Four of these carry the 19-inch equipment in a cabinet, two facing the front and two the rear, so the yearly need is 8,000.

Each bolts sideways to two horizontal rails, 650 mm apart in height, with one M6 bolt at each. The rails' faces are 270.75 mm from the cabinet's centre line. The bolts sit 25 mm behind the equipment's mounting face.

The rack follows IEC 60297: 18 units of 44.45 mm, hole columns 465.1 mm apart, at least 450 mm clear between uprights, and 9.5 mm square holes for cage nuts. There are 937 mm of height inside, from the floor to the folded edges of the ceiling.

Equipment weighs up to 1,500 N, and all of it may hang on one pair, which puts 375 N of weight on each bolt. In deep equipment the weight may lie 200 mm behind the bolts. The upright must make electrical contact with the rail. The rails are painted; the bolts run into M6 threads in them, each with a toothed washer under its head. The air inside is damp.

An angle does the whole job: one leg lies on the rails, the other faces the equipment. It is 1.9 mm galvanised steel, left unpainted so that the toothed washer bites into bare metal. From there the bolt carries the current into the rail's thread, which must be kept free of paint.

Both legs are 45 mm. From the rail face that gives 451.5 mm clear between a pair, just over the standard's 450. The hole column falls 38.2 mm from the bolted face, which leaves a 2 mm strip outside the square holes. That is just over the sheet's thickness, about the least a punch should leave.

Length is 810 mm for 800.1 mm of units. The 54 square holes and two bolt holes are made on a turret punch with two tools, followed by one bend. The bolt holes are 7 mm, so an M6 bolt has play to set the columns parallel. Weight 200 mm behind the bolts also loads each of them fore or aft with 1,500 × 200 / (2 × 650) = 231 N. With the 375 N that makes √(375² + 231²) = 440 N, and the bolt bears with 440 / (6 × 1.9) = 39 MPa, which is little for this steel.

The part in CadQuery (millimetres):

```python
"""Upright. Angle along x: the panel face lies on z = 0, the bolted leg on y = 0.

In the cabinet x is vertical, and the cabinet's centre line lies at y = 270.75.
"""

import cadquery as cq

T2, R2 = 1.9, 2  # sheet thickness and inside bend radius
UNITS, UNIT, RACK_COLUMNS, RACK_CLEAR = 18, 44.45, 465.1, 451.5  # 450 clear at least
CAGE_HOLE, CAGE_PITCH = 9.5, 15.875
UPRIGHT_L, UPRIGHT_LEG, UPRIGHT_HOLE = 810, 45, 25
RAIL_SPAN = 650
RAIL_Y = RACK_CLEAR / 2 + UPRIGHT_LEG
M6_CLEAR = 7

part = (
    cq.Workplane("YZ", origin=(-UPRIGHT_L / 2, 0, 0))
    .moveTo(0, UPRIGHT_LEG)
    .lineTo(0, R2 + T2)
    .tangentArcPoint((R2 + T2, 0), relative=False)
    .lineTo(UPRIGHT_LEG, 0)
    .lineTo(UPRIGHT_LEG, T2)
    .lineTo(R2 + T2, T2)
    .tangentArcPoint((T2, R2 + T2), relative=False)
    .lineTo(T2, UPRIGHT_LEG)
    .close()
    .extrude(UPRIGHT_L)
)

cage_holes = (
    cq.Workplane("XY")
    .pushPoints(
        [
            ((i - (UNITS - 1) / 2) * UNIT + j * CAGE_PITCH, RAIL_Y - RACK_COLUMNS / 2)
            for i in range(UNITS)
            for j in (-1, 0, 1)
        ]
    )
    .rect(CAGE_HOLE, CAGE_HOLE)
    .extrude(T2)
)

bolt_holes = (
    cq.Workplane("XZ")
    .pushPoints([(-RAIL_SPAN / 2, UPRIGHT_HOLE), (RAIL_SPAN / 2, UPRIGHT_HOLE)])
    .circle(M6_CLEAR / 2)
    .extrude(-T2)
)

result = part.cut(cage_holes).cut(bolt_holes)
```
